Job: hold the sliding lower bar of a powered shank against the fixed upper link, at a length that the therapist sets by hand.

The bar is 30 x 10 mm aluminium. It has index holes for a 6 mm pin every 10 mm, in a row 6.5 to one side of its middle, and a long slot 6.5 to the other side, in which a fixed M5 screw limits the travel. The link behind it is flat, 12 thick and 54 wide here, with up to 65 mm of length free for this part. The pin belongs to a bought index plunger: M12 x 1.5 thread, 10 long, pin travel 6.

A child standing on the foot bends the bar away from the link with 30 N m. The bar must still slide by hand when the pin is drawn. Make 80 a year.

The link already gives one flat side, so the sleeve only has to be a channel that closes over the bar. It is milled from 6061-T6 flat bar in two set-ups, 60 long, 54 wide and 19.3 high, and black anodised.

The channel is 30.4 x 10.3 mm, which gives the bar 0.3 to 0.4 mm of play for sliding. Length matters most: 30 N m over 60 mm is about 0.5 kN at each end, and a shorter sleeve would raise that and let the foot wobble more.

The side walls are 11.8 thick, with four M5 threads down their middle for screws through the link. The back is 9 mm thick. It takes the plunger's 10 mm thread with a 1 mm shim under the hexagon, so that the thread ends flush with the channel and doesn't touch the bar. A fifth M5 thread, in the back, holds the screw that ends the travel.

CAD program (build123d, mm):

```python
"""Shank sleeve."""

from build123d import *

BAR_W = 30
SHANK_BAR_T = 10  # 130 MPa at the index holes with 400 N on one footplate
LINK_SLEEVE_WALL = 12
SLEEVE_PLAY = 0.3
SHANK_SLEEVE_BACK = 9
SHANK_SLEEVE_L = 60
TRACK_OFF = 6.5
UP = (Align.CENTER, Align.CENTER, Align.MIN)


def sleeve_screws(x, length, bar_w):
    return [(x + a * (length / 2 - 8), b * (bar_w + LINK_SLEEVE_WALL) / 2) for a in (-1, 1) for b in (-1, 1)]


SHANK_SLEEVE_H = SHANK_BAR_T + SLEEVE_PLAY + SHANK_SLEEVE_BACK


def link_sleeve(length, height, bar_w, bar_t):
    """Seats on z = 0 and holds a bar in its channel."""
    with BuildPart() as sleeve:
        with BuildSketch():
            RectangleRounded(length, bar_w + 2 * LINK_SLEEVE_WALL, 4)
        extrude(amount=height)
        Box(length, bar_w + 0.4, bar_t + SLEEVE_PLAY, align=UP, mode=Mode.SUBTRACT)
        with Locations(*sleeve_screws(0, length, bar_w), (0, -TRACK_OFF)):
            Hole(5 / 2)
    return sleeve.part


with BuildPart() as sleeve:
    add(link_sleeve(SHANK_SLEEVE_L, SHANK_SLEEVE_H, BAR_W, SHANK_BAR_T))
    with Locations((0, TRACK_OFF)):  # the plunger's M12 x 1.5
        Hole(12 / 2)

result = sleeve.part
```
